The boom of a crane arm pivots on a hardened pin, 50 across, held in two side walls; this part seats one end of the pin and keeps it from turning or creeping out. From the boom's middle plane, the wall starts at 90 and is 26 thick, with a round hole of 80.4. The pin ends at 153 and has a 10.5 cross hole at 137. Each wall takes up to 75 kN from the pin, and friction in the boom's bushes tries to turn it with 550 N m. The crew must be able to free the pin underground with hand tools. One is needed for each of 60 machines a year.

A 26 wall alone would load its hole at 75,000 / (50 × 26) = 58 MPa, which it could bear, but it has no place for a lock. A thick sleeve gives the pin a longer seat and carries the lock outside the wall.

It is turned from S355 tube, 80 outside, 50 inside and 60 long, and welded into the wall with its inner end flush. An M10 bolt goes through sleeve and pin in a 10.5 hole, 13 from the outer end. The turning moment puts 550 / 0.05 = 11 kN on the bolt at each side, about 190 MPa in shear, which grade 8.8 takes.

The bolt's axis is 21 from the wall, so its head leaves 13 for the weld bead. The bore is finished in line with the opposite sleeve after welding. Chamfers of 1 lead the pin in.

The part in CadQuery (millimetres):

```python
"""Locking boss 50. z runs outward from its inner end, which lies 90 from the boom's middle plane."""

import cadquery as cq

LEAD = 1  # lead-in chamfers
BOSS = {50: (80, 60, 10, 100), 40: (65, 50, 8, 80), 30: (55, 50, 8, 70)}
CROSS_HOLE = 13


def drill(d, z, reach):
    """A cutter along y, through the axis at height z."""
    return cq.Workplane("XZ", origin=(0, 0, z)).circle(d / 2).extrude(reach, both=True)


def sleeve(outside, bore, length, lead=LEAD):
    return (
        cq.Workplane("XY")
        .circle(outside / 2)
        .circle(bore / 2)
        .extrude(length)
        .edges("%CIRCLE")
        .chamfer(lead)
    )


d = 50

outside, length, bolt, _ = BOSS[d]
boss = sleeve(outside, d, length).cut(drill(bolt + 0.5, length - CROSS_HOLE, outside))

result = boss
```
